- Each side of a robot's forearm has a small belt drive that needs a removable, dust-tight cover.
- Datum: the forearm's centreline on its flat side face; lengths are measured ahead of the elbow axis.
- Edge of the face: 97 mm high from 90 to 216, narrowing to 72 at 284, then rounded with radius 36 about 305. At 90 a raised band begins.
- M4 threads: 96 (±37), 148 (±42.5), 219 (±42.5), 290 (±30.5) and 336.8 (0).
- Pulleys: one at 305 on the centreline, one at 193 and 20.5 mm off it. They are up to 23 mm across and stand 7.5 mm above the face.
- The other side is the same layout, turned half a turn about the centreline.
- Knocks from parts and trays; wiped clean.
- Two per arm, 3,000 a year.

Because the second side is the first one turned over, a single shape serves both, and one die makes all 3,000. It is gravity die cast in A356, then faced on the rim, drilled and painted.

- The crown follows what lies beneath. It is 8.5 mm high at the rear, where there is no pulley, rises between 153 and 198 mm to 13.5, and falls gently to 12 at the tip.
- With a 3.2 mm wall the tightest place is the rear edge of the motor pulley, with about 1 mm of air. Over the bend axis there are 2 mm.
- The sides have 6° of draft, so the casting leaves the die easily.
- Screw pockets go down to 3.2 mm above the face, so M4 screws 8 mm long are enough. The one at the tip has an ear of its own, since the shell is narrow there.
- The rear edge stops about 1 mm short of the band.
- The faced rim is bedded in liquid gasket, which keeps dust out between the screws.

The part in CadQuery (millimetres):

```python
"""Forearm cover. It lies on z = 0, the forearm's side face; x is 0 at the elbow axis and negative ahead of it."""

import math
import cadquery as cq

FORE_LENGTH = 305
DRAFT = 1
STOCK = 1.5
CLEAR = {3: 3.4, 4: 4.5, 5: 5.5, 6: 6.6, 8: 9}
COVER_WALL = 3.2
FORE_BAND = -90
FORE_KNEE = -216
FORE_WAIST = -284
FORE_HIGH = 48.5
FORE_END_R = 36
FORE_SCREWS = [(x, s * z) for x, z in ((-96, 37), (-148, 42.5), (-219, 42.5), (-290, 30.5)) for s in (-1, 1)] + [(-336.8, 0)]
SIDE_LOW, SIDE_HIGH, SIDE_TIP, SIDE_RAMP = 8.5, 13.5, 12, (-153, -198, -236)  # the covers rise over the pulleys


def outline(points):
    """A polygon; a third number rounds that corner."""
    corners = [p[:2] for p in points]
    sketch = cq.Sketch().polygon(corners + corners[:1])
    for p in points:
        if len(p) > 2:
            sketch = sketch.vertices(cq.selectors.NearestToPointSelector((*p[:2], 0))).fillet(p[2]).reset()
    return sketch


def cones(points, z, low, high, height):
    """Upright cones that stand at height z, with radius low at the foot and high at the top."""
    cone = cq.Solid.makeCone(low, high, height)
    return cq.Workplane("XY", origin=(0, 0, z)).pushPoints(points).eachpoint(lambda loc: cone.moved(loc))


def fore_outline(inset=0.0, back=FORE_BAND):
    """The forearm's side view: parallel to the knee, tapering to the waist, and round about the front pulley."""
    high, end = FORE_HIGH - inset, FORE_END_R - inset
    shift = inset * math.tan(math.atan2(FORE_HIGH - FORE_END_R, FORE_KNEE - FORE_WAIST) / 2)
    top = [(back, high), (FORE_KNEE + shift, high), (FORE_WAIST + shift, end), (-FORE_LENGTH, end)]
    wire = (
        cq.Workplane("XY")
        .polyline([(x, -z) for x, z in top[::-1]] + top)
        .threePointArc((-FORE_LENGTH - end, 0), (-FORE_LENGTH, -end))
        .close()
        .val()
    )
    sketch = cq.Sketch().face(wire)
    for x, radius in ((FORE_KNEE, 60 - inset), (FORE_WAIST, 80 + inset)):
        corners = cq.selectors.BoxSelector((x - 1, -100, -1), (x + 1, 100, 1))
        sketch = sketch.vertices(corners).fillet(radius).reset()
    return sketch


def fore_dome(inset):
    start = -STOCK - bool(inset)
    rim = fore_outline(0.5 + inset, FORE_BAND - 1.2 - inset).vertices(">X").fillet(6 - inset).reset()
    crown = outline([
        (FORE_BAND + 5, SIDE_LOW - inset),
        (SIDE_RAMP[0], SIDE_LOW - inset, 30),
        (SIDE_RAMP[1], SIDE_HIGH - inset, 30),
        (SIDE_RAMP[2], SIDE_HIGH - inset, 60),
        (-360, SIDE_TIP - inset),
        (-360, 30),
        (FORE_BAND + 5, 30),
    ])
    dome = (
        cq.Workplane("XY", origin=(0, 0, start))
        .placeSketch(rim)
        .extrude(SIDE_HIGH + 2 - start, taper=6 * DRAFT)
        .cut(cq.Workplane("XZ").placeSketch(crown).extrude(60, both=True))
    )
    if not inset:
        # the rim of the crown, without the lines across it at the ramp
        dome = (
            dome.edges()
            .filter(lambda e: min(v.Z for v in e.Vertices()) > SIDE_LOW - 0.1)
            .filter(lambda e: not (abs(e.Center().y) < 1 and -250 < e.Center().x < -120))
            .fillet(3.5)
        )
    return dome


pockets = [(x - 1.5 * (z == 0) + 2 * (x > -100), z + math.copysign(1.5, z) * (0 < abs(z) and x < -100)) for x, z in FORE_SCREWS]

hollow = fore_dome(COVER_WALL).cut(cones(pockets, -STOCK - 2, 9, 10, 16))

cover = (
    fore_dome(0)
    .union(cones(FORE_SCREWS[-1:], -STOCK, 5.7, 5.3, STOCK + COVER_WALL))  # an ear round the screw at the tip
    .cut(hollow)
    .cut(cones(pockets, COVER_WALL, 6, 6.8, SIDE_HIGH))
)

# What a face mill takes off below z = 0
skim = cq.Workplane("XY", origin=(-200, 0, 0)).rect(400, 400).extrude(-12)
screw_holes = cq.Workplane("XY", origin=(0, 0, -0.6)).pushPoints(FORE_SCREWS).circle(CLEAR[4] / 2).extrude(COVER_WALL + 0.6)

result = cover.cut(skim).cut(screw_holes)
```
